The robot's warning light stands on a mast that folds forward by 90° for transport. This is the moving half of the hinge. Datum: the pivot axis, x forward, z up.

It turns on an 8 mm shoulder screw between two cheeks 32.1 mm apart. The hinge's floor lies at z -30, from x -20 to 50, and should stop the mast in both end positions. A knob's M6 stud comes through one cheek at x 20, z 8 and presses on your part to lock it in either position.

The mast ends in a ferrule, 27.9 mm in diameter and 36 mm long under a 31 mm lip, to be bonded in. Its axis lies at x -36. A 4 mm cable comes down inside and must get out below.

The mast weighs 0.5 kg. Somebody may push the light with 50 N, 480 mm above the pivot. It lives outdoors; 200 a year.

Both stops are flats on the part's own outline. Upright, a heel from x -19 to -3 rests on the floor; folded, a nose 30 mm ahead of the pivot comes down on the same floor. A curve between them clears it during the swing. The mast stands 36 mm behind the pivot, so its own weight keeps the heel down.

A rearward push of 50 N gives 24 N m, or about 1.3 kN at the heel's far edge, little for a block of 6061-T6. It is milled, since the outline, the cross bore and the deep socket suit no sheet, and anodised.

The part is 32 mm wide, which leaves 0.1 mm between the cheeks. Solid metal faces the knob in both positions. The 28 mm socket, 36 mm deep, gives the glue 0.05 mm all round and leaves 2 mm walls at the sides. A 10 mm hole under it lets the cable out behind the hinge's floor.

A forward push lifts the heel, and the knob's friction alone would not hold the mast. Tightened by hand to 2 N m, the M6 stud presses with about 1.7 kN; at a friction of 0.15 on both side faces, 21.5 mm from the pivot, that holds about 11 N m of the 24, so the mast would fold at less than half of the 50 N. The left face, toward the knob, therefore has two flat-bottomed recesses, 6.5 mm in diameter and 3 mm deep, at x 20, z 8 and at x -8, z 20. The stud, which reaches 4 mm past its cheek, enters one of them in each position, presses on its floor and takes the push, 1.1 kN, in shear, at about 62 MPa in its core. The 0.25 mm of play round it lets the light give about 6 mm. Before the mast can swing, the knob is turned back by a little over three turns.

The model, in FreeCAD:

```python
"""Mast socket."""

import FreeCAD as App
import Part
from FreeCAD import Vector

DOWN = Vector(0, 0, -1)
LEFT = Vector(0, 1, 0)
PIVOT_H = 30
PIVOT_D = 8
HINGE_GAP = 32
MAST_OFFSET = 36
SOCKET_TOP = 30
SOCKET_DEPTH = 36
FERRULE_D = 28


def peg(at, way, diameter, length):
    return Part.makeCylinder(diameter / 2, length, Vector(*at), way)


SOCKET_REAR = -MAST_OFFSET - HINGE_GAP / 2
SOCKET_ROUND = 12
PIVOT_BORE = PIVOT_D + 0.03
LEAD_HOLE = 10
KNOB_AT = (20, 8)
RECESS_D = 6.5
RECESS_DEPTH = 3


def socket_profile():
    """The heel stops the mast upright, the nose stops it lying down."""
    y = -HINGE_GAP / 2
    corners = [(PIVOT_H, 3), (PIVOT_H, 14), (14, 26), (-18, SOCKET_TOP), (SOCKET_REAR, SOCKET_TOP), (SOCKET_REAR, -20), (-19, -PIVOT_H), (-3, -PIVOT_H)]
    points = [Vector(x, y, z) for x, z in corners]
    lines = Part.makePolygon(points)
    arc = Part.Arc(points[-1], Vector(20, y, -20), points[0]).toShape()
    return Part.Face(Part.Wire(lines.Edges + [arc]))


socket = socket_profile().extrude(Vector(0, HINGE_GAP, 0))

slab = Part.makeBox(40 - SOCKET_REAR, HINGE_GAP, 80, Vector(SOCKET_REAR, -HINGE_GAP / 2, -40))
rear_edges = [e for e in slab.Edges if abs(e.CenterOfMass.x - SOCKET_REAR) < 0.01 and abs(e.Length - 80) < 0.01]
socket = socket.common(slab.makeFillet(SOCKET_ROUND, rear_edges))

bores = [
    peg((0, -20, 0), LEFT, PIVOT_BORE, 40),
    peg((-MAST_OFFSET, 0, SOCKET_TOP), DOWN, FERRULE_D, SOCKET_DEPTH),
    peg((-MAST_OFFSET, 0, SOCKET_TOP), DOWN, LEAD_HOLE, 70),
]
for x, z in (KNOB_AT, (-KNOB_AT[1], KNOB_AT[0])):  # the knob's stud locks the mast upright in the first, folded in the second
    bores.append(peg((x, HINGE_GAP / 2 - RECESS_DEPTH, z), LEFT, RECESS_D, RECESS_DEPTH))
for bore in bores:
    socket = socket.cut(bore)

result = socket.removeSplitter()
Part.show(result)
```
